- Gives a robot's gripper jaw its hold on metal, plastic or cloth, wet or dry.
- The jaw's face is flat aluminium, 27.6 mm wide and about 49 mm long to the tip.
- With the gripper shut, the two bare faces stand 4 mm apart and parallel; the pads should then just meet.
- Each jaw presses with about 52 N. The heaviest object is 2.3 kg and may hang from friction alone.
- Sun, rain, frost and dirt; the pad wears and is replaced in the workshop.
- 80 a year.

Two pads share the 4 mm gap, so each is 2 mm thick. That also lets it be cut from plain sheet by laser.

The object weighs 22.6 N and is held by two faces at 52 N, so a friction coefficient of 22.6 / (2 x 52) = 0.22 is enough. Dry rubber gives well over that; a wet, greasy object is the case to try. EPDM stands up to sun, rain and frost.

The pad is 44 x 26 mm. It stays 0.8 mm inside the jaw's long edges, so the metal guards them against peeling, and it reaches the tip, where small things are picked up. The corners are rounded by 2 mm, so that they peel less.

It is glued on, which leaves no screw heads in the grip. A worn pad is scraped off and a new one stuck on.

The part in FreeCAD (millimetres):

```python
"""Jaw pad."""

import FreeCAD as App
import Part
from FreeCAD import Vector

JAW_L = 62
PAD_T = 2

pad = Part.makeBox(JAW_L - 18, PAD_T, 26, Vector(18, -PAD_T, -13))
corners = [e for e in pad.Edges if e.BoundBox.YLength > PAD_T / 2]
pad = pad.makeFillet(2, corners)

result = pad
Part.show(result)
```
